Each magnet rotor is balanced at both ends by adding putty, and we need the ring that holds it: two a motor, 200,000 a year.

The ring is pressed on a shaft seat of 16.022 to 16.030 mm and bonded to the end of a steel core 25 mm across. At the front it also fills the 2.5 mm between that core and a shaft collar 19 mm across, and so places the core. Magnets surround the core out to 31 mm, and their ends touch the ring, so it must not short their field. The rotor turns inside a 32 mm bore, at up to 4,500 rpm. Putty has to go in from the outer face, at any angle, and must not fly out.

The ring touches the ends of the magnets, so steel would lead their flux round the end instead of into the stator. Brass C260 doesn't, and it stamps cleanly.

It is a flat blank 2.5 mm thick, the distance that it has to keep between collar and core. The outside is 30 mm, which leaves 1 mm a side in the 32 mm bore. The bore is 16 mm, reamed after blanking, because a sheared edge wouldn't give an even press fit.

Sixteen holes of 3 mm at a radius of 11.5 hold the putty. They span 10 to 13 mm, just outside the 19 mm collar and over the ends of the core and magnets. So each is open to the outer face and closed behind, and its outer wall holds the putty against spin. Sixteen places, 22.5° apart, let two neighbours share a correction at any angle between them. The 1.5 mm of brass between neighbours is less than the sheet's thickness, so the die pierces every other hole at one station and the rest at the next.

Eight holes of 2 mm would hold too little. One takes 7.9 mm³, or 16 mg of putty at 2 g/cm³, which corrects 0.18 g·mm at its radius; the four on one side together correct 0.47 g·mm. The rotor weighs about 0.35 kg, and at 4,500 rpm balance grade G2.5 lets 0.93 g·mm remain at each end, so such a ring would correct only half of what may stay. A hole of 3 mm takes 17.7 mm³, or 35 mg, which corrects 0.41 g·mm, and the eight on one side together correct 2.1 g·mm.

Even those can't make up for the keyway in the rotor's two cores. It runs through all 45 mm of them and its key fills only 10 mm, so about 1.1 g is missing at a radius of 8.7 mm: 9.6 g·mm, or 4.8 at each end. The cores' designer is therefore asked for a groove along the bore opposite the keyway, 3 mm wide and 1.15 mm deep, which cancels this. The ring then has only scatter to correct. With the 0.93 g·mm that may stay, it copes with 3.0 g·mm at each end, as much as a rotor 0.017 mm off centre brings. The first rotors have yet to show on the balancing machine that they keep within that.

The model, in CadQuery, shows only the ring, without the cores or their groove:

```python
"""Balance ring."""

import cadquery as cq

CORE_BORE = 16
BALANCE_D, BALANCE_T, BALANCE_HOLE_D, BALANCE_HOLE_R, BALANCE_HOLES = 30, 2.5, 3, 11.5, 16


result = (
    cq.Workplane("XY")
    .circle(BALANCE_D / 2)
    .circle(CORE_BORE / 2)
    .extrude(BALANCE_T)
    # these take the balancing putty
    .cut(
        cq.Workplane("XY")
        .polarArray(BALANCE_HOLE_R, 0, 360, BALANCE_HOLES)
        .circle(BALANCE_HOLE_D / 2)
        .extrude(BALANCE_T)
    )
)
```
